- Covers the belt drive and valve box on a robot's runner slide.
- Datum: front of the slide's 12 mm aluminium plate, at the arm's centre; x forward, y outward, z up from the crosswise beam's middle.
- Drive: x = 0 to 67, y = 26 to 123, z = 93 to 227.
- Valve box: x = -166 to -12, out to y = 122, z = 262 to 323. The valves give off heat.
- The drive motor, behind the plate at z = 120 to 200, must stay in free air.
- A drag chain runs outward from under the valve box, at x = -196 to -146, z = 60 to 262.
- The crosswise beam's rails run behind the plate, forward to x = -23.5 at z = -58 to 58.
- A fixed post comes forward to x = 82 at y = 24 to 53, z = -33 to 55.
- A belt anchor on the arm dips in from above, out to y = 32, x = 16 to 59.
- A second anchor, in line with it, stands below with its top at z = -101 when the arm is up. It rises about 13 mm more if the arm runs into its buffer.
- At the end of travel another cover stands at y = 136.
- 600 a year; removable from the front and side.

Two bulky groups have to be covered while the motor below the valve box stays open. An ABS moulding of 3 mm wall follows that shape in one piece, and 600 a year can carry a mould.

The shell is open toward the arm and slides on from outside. Its walls have 1° of draft in that direction, which is also the mould's. The outer wall lies at y = 127, 9 mm short of the other cover at the end of travel.

The rear is cut away below the valve box, so the motor stands in free air, and the drag chain and the rails pass. Six louvres, 3 mm wide, let heat out at the valve box. A slot from the open edge passes the post, and notches in the top and the bottom pass the two belt anchors.

Two M5 screws through the front go into 75 mm spacers on the slide plate, which keep the front clear of the drive. These holes lie across the mould's opening direction, so they are drilled afterwards. The outer wall has no screw hole, as there is no thread behind it for a screw.

CAD program (FreeCAD, mm):

```python
"""Runner cover."""

import math
import FreeCAD as App
import Part
from FreeCAD import Vector


def about(middle, span):
    return middle - span / 2, middle + span / 2


CLEAR = {3: 3.4, 4: 4.5, 5: 5.5, 6: 6.6, 8: 9, 10: 11}  # ISO 273, medium
SHELL, DRAFT = 3, 1  # moulded covers
ANCHOR_W = 43
BELT_OUT = 37.5
POST_Y = (-53, -30)
POST_Z = 11
POST_L = 88
COVER_X, COVER_Y, COVER_Z, COVER_R = (-178, 78.3), (-127, -27), (-91, 330), 10
COVER_WAIST, COVER_TUCK, COVER_CHIN = 150, 12, (28, -58)
COVER_EDGE = [(-200, 265), (-142, 265), (-142, 223), (-28, 223), (-28, 92), (4, -20)]
COVER_SCREWS = [(-44, 85), (-41, -63)]
LOUVRES, LOUVRE_W, LOUVRE_TOP = [(-162 + 15 * k, 34 + 4 * k) for k in range(6)], 3, 308


def block(xs, ys, zs):
    return Part.makeBox(xs[1] - xs[0], ys[1] - ys[0], zs[1] - zs[0], Vector(xs[0], ys[0], zs[0]))


def slot(x, length, width, top, start, end):
    """An upright slot through the side, from y = start to y = end."""
    r = width / 2
    low, high = top - length + r, top - r
    a, b = Vector(x - r, start, low), Vector(x - r, start, high)
    c, d = Vector(x + r, start, high), Vector(x + r, start, low)
    wire = Part.Wire([
        Part.LineSegment(a, b).toShape(),
        Part.Arc(b, Vector(x, start, top), c).toShape(),
        Part.LineSegment(c, d).toShape(),
        Part.Arc(d, Vector(x, start, top - length), a).toShape(),
    ])
    return Part.Face(wire).extrude(Vector(0, end - start, 0))


def rounded_shell(faces, radius, inset):
    """The convex body inside planes (point, outward normal) with every edge rounded, or the room `inset` inside it."""
    core = Part.makeBox(1500, 1500, 1500, Vector(-750, -750, -750))
    for spot, normal in faces:
        normal = Vector(normal).normalize()
        outside = Part.makeBox(4000, 4000, 3000, Vector(-2000, -2000, 0))
        outside.Placement = App.Placement(Vector(spot) - normal * radius, App.Rotation(Vector(0, 0, 1), normal))
        core = core.cut(outside)
    grown = core.Solids[0].makeOffsetShape(radius - inset, 1e-4, join=0)
    return Part.makeSolid(grown.Shells[0])


def slope(degrees):
    return math.tan(math.radians(degrees))


def cover_body(inset):
    """The slide cover as a solid, or the room inside it: upright above the waist, tucked in and chamfered below."""
    (back, front), (side, rim), (low, top), lean = COVER_X, COVER_Y, COVER_Z, slope(DRAFT)
    chin = [Vector(front - 4, side, COVER_WAIST + 30), Vector(COVER_CHIN[0], side + COVER_TUCK, low), Vector(front, COVER_CHIN[1], low)]
    faces = [((front, rim, 0), (1, -lean, 0)), ((back, rim, 0), (-1, -lean, 0)), ((0, rim, top), (0, -lean, 1)), ((0, rim, low), (0, -lean, -1)),
             ((0, side, 0), (0, -1, 0)), ((0, side + COVER_TUCK, low), (0, -120, -COVER_TUCK)), (chin[0], (chin[1] - chin[0]).cross(chin[2] - chin[0])),
             ((0, rim + 40, 0), (0, 1, 0))]
    return rounded_shell(faces, COVER_R, inset)


def drafted_gap(corners, start, depth):
    """A prism from y = start towards -y, drawn in by the draft; corners (x, z) run clockwise."""
    points = [Vector(x, start, z) for x, z in corners]
    shrink = depth * slope(DRAFT)
    drawn_in = []
    for i, point in enumerate(points):
        u = (point - points[i - 1]).normalize()
        v = (points[(i + 1) % len(points)] - point).normalize()
        drawn_in.append(point + (v - u) * (shrink / u.cross(v).y) + Vector(0, -depth, 0))
    wires = [Part.makePolygon(ps + ps[:1]) for ps in (points, drawn_in)]
    return Part.makeLoft(wires, True, True)


(back, front), (side, rim), (low, top) = COVER_X, COVER_Y, COVER_Z
part = cover_body(0).cut(cover_body(SHELL))
part = part.cut(block((back - 50, front + 50), (rim, rim + 100), (low - 50, top + 50)))

gap = [*COVER_EDGE, (COVER_EDGE[-1][0], low - 5), (COVER_EDGE[0][0], low - 5)]
part = part.cut(drafted_gap(gap, rim, rim - side + 5))

for x, length in LOUVRES:
    part = part.cut(slot(x, length, LOUVRE_W, LOUVRE_TOP, side - 5, side + 2 * SHELL))

(a, b), (c, d) = about(POST_Z, POST_L + 2), about(POST_Z, POST_L + 3)
corners = [(POST_Y[0] - 1, a), (rim, c), (rim, d), (POST_Y[0] - 1, b), (POST_Y[0] - 1, a)]
post = Part.Face(Part.makePolygon([Vector(front - 10, y, z) for y, z in corners])).extrude(Vector(15, 0, 0))
part = part.cut(post)  # passes the doubling post
part = part.cut(block((BELT_OUT - 26, BELT_OUT + 34), (rim - 14, rim), (top - 10, top + 5)))  # passes the upper belt anchor
part = part.cut(block(about(BELT_OUT, ANCHOR_W + 6), (rim - 8, rim), (low - 5, low + 10)))  # passes the lower belt anchor

# The screw holes in the cover's front
for y, z in COVER_SCREWS:
    part = part.cut(Part.makeCylinder(CLEAR[5] / 2, SHELL + 4, Vector(front - SHELL - 2, y, z), Vector(1, 0, 0)))

result = part.removeSplitter().mirror(Vector(0, 0, 0), Vector(0, 1, 0))
Part.show(result)
```
